Four parallel tubes form the outer half of a gripper arm, and cross pieces must keep them in their places.

- Tubes: 18 across, centred at the corners of a rectangle 132 x 42.
- Each cross piece stands square to the tubes and is welded to all four.
- It must stay inside the arm's outline of 150 x 60.
- The gripper's clamping force is mostly taken up nearer the root. Here the piece carries little more than the arm's own weight and knocks.
- Wash water must run through and off; no closed corners.
- 1,600 a year. The welder should be able to lay the tubes in from outside.

With so little load, lightness and drainage decide. I cut a flat frame from 4 mm stainless, 142 x 52 outside, with an opening of 116 x 32 through its middle.

Each corner has a round notch of 9.1 radius about the tube's centre, which leaves 0.1 for the tube. The notch takes the frame's corner right away, so it is open to the outside. The tubes are laid in sideways and need no threading through holes. They stand 4 proud of the frame's edges, so the frame never catches on anything first.

The long bars are 10 wide and the end bars 13. Between notch and opening about 6 of metal remains, helped by the opening's corner radius of 14, which also rinses clean. One laser cut makes the whole piece.

CAD program (FreeCAD, mm):

```python
"""Arm frame. Stands across an arm, with a chord in each corner."""

import FreeCAD as App
import Part
from FreeCAD import Vector

WEB_W = 1320
SIDE_Y = 600
SIDE_H = 150
SIDE_W = WEB_W / 2 - SIDE_Y
CHORD_D = 18
FRAME_T = 4
FRAME_BAR = 10
FRAME_END = 13
CHORD_Y, CHORD_Z = (SIDE_H - CHORD_D) / 2, (SIDE_W - CHORD_D) / 2


def corners(w, h):
    return [(i * w / 2, j * h / 2) for i in (-1, 1) for j in (-1, 1)]


def plate(w, h, t):
    return Part.makeBox(w, h, t, Vector(-w / 2, -h / 2, 0))


thickness = FRAME_T
end = FRAME_END

frame = plate(2 * CHORD_Y + FRAME_BAR, 2 * CHORD_Z + FRAME_BAR, thickness)

window = plate(2 * CHORD_Y + FRAME_BAR - 2 * end, 2 * CHORD_Z - FRAME_BAR, thickness)
upright = [e for e in window.Edges if e.BoundBox.ZLength > thickness / 2]
window = window.makeFillet(14, upright)

chords = [
    Part.makeCylinder(CHORD_D / 2 + 0.1, thickness, Vector(x, y, 0))
    for x, y in corners(2 * CHORD_Y, 2 * CHORD_Z)
]

result = frame.cut([window] + chords)
Part.show(result)
```
